Eight tubes, each 15.9 mm in diameter, stand evenly on a 110 mm circle in a wind chime. The part wanted here hangs on the circle's axis and rings them. A 1.5 mm cord runs down through it, from a pivot about 180 mm above its middle, and on to a small sail that pulls it sideways in a light breeze. A 4 mm knot in the cord holds it up and should be out of sight. At rest it must be at least 18 mm clear of every tube. It must be too wide to slip out through the 26 mm gaps, and weigh no more than 20 g. Contact should be brief, and must not depend on which way it has turned. It works outdoors; 20,000 a year, in red-brown.

Low weight decides the material: the sail has only a breeze to work with. A disc of cedar, 50 mm across and 21 mm high, holds 38 cm³ and weighs 14 g. In a dense hardwood it would be well over 20 g.

- **Diameter:** 50 mm leaves 22 mm to each tube, and is nearly twice the gap between two of them.
- **Rim:** it is the same all round, so the disc may turn on its cord. The edge bulges 3 mm at mid-height, so it meets a tube over a small area and the contact is short. The corners are rounded to 1.5 mm.
- **Cord:** a 2.5 mm hole on the axis lets the cord through but stops the knot, which disappears into a recess 5 mm wide and 6 mm deep in the underside.

Everything lies on one axis, so it is turned and drilled from round stock in one chucking, then sanded, stained and varnished.

CAD program (FreeCAD, mm):

```python
"""Striker."""

import math

import FreeCAD as App
import Part
from FreeCAD import Vector

CORD_HOLE_D = 2.5
STRIKER_D = 50
STRIKER_H = 21
STRIKER_CROWN = 3
STRIKER_EDGE_R = 1.5
KNOT_RECESS_D, KNOT_RECESS_DEPTH = 5, 6  # in the underside


def barrel_section(bore, d, h, crown, edge_r):
    """Half the section of a disc with a crowned rim and rounded edges: x is the radius, z the height."""
    # The rim arc runs through the corners of the flats and bulges by the crown
    rim_r = ((h / 2) ** 2 + crown**2) / (2 * crown)
    rim_center = Vector(d / 2 - rim_r, 0, h / 2)

    # The lower edge arc is tangent to the underside and to the rim
    edge_x = rim_center.x + math.sqrt((rim_r - edge_r) ** 2 - (h / 2 - edge_r) ** 2)
    edge_center = Vector(edge_x, 0, edge_r)
    outward = (edge_center - rim_center).normalize()
    flat_end = Vector(edge_x, 0, 0)
    edge_mid = edge_center + (outward + Vector(0, 0, -1)).normalize() * edge_r
    rim_end = edge_center + outward * edge_r

    def upper(point):
        """The same point at the upper edge."""
        return Vector(point.x, 0, h - point.z)

    bore_bottom = Vector(bore / 2, 0, 0)
    bore_top = Vector(bore / 2, 0, h)
    curves = [
        Part.LineSegment(bore_bottom, flat_end),
        Part.Arc(flat_end, edge_mid, rim_end),
        Part.Arc(rim_end, Vector(d / 2, 0, h / 2), upper(rim_end)),
        Part.Arc(upper(rim_end), upper(edge_mid), upper(flat_end)),
        Part.LineSegment(upper(flat_end), bore_top),
        Part.LineSegment(bore_top, bore_bottom),
    ]
    return Part.Face(Part.Wire([curve.toShape() for curve in curves]))


section = barrel_section(CORD_HOLE_D, STRIKER_D, STRIKER_H, STRIKER_CROWN, STRIKER_EDGE_R)
knot_recess = Part.makeCylinder(KNOT_RECESS_D / 2, KNOT_RECESS_DEPTH)
striker = section.revolve(Vector(0, 0, 0), Vector(0, 0, 1), 360).cut(knot_recess)

result = striker
Part.show(result)
```
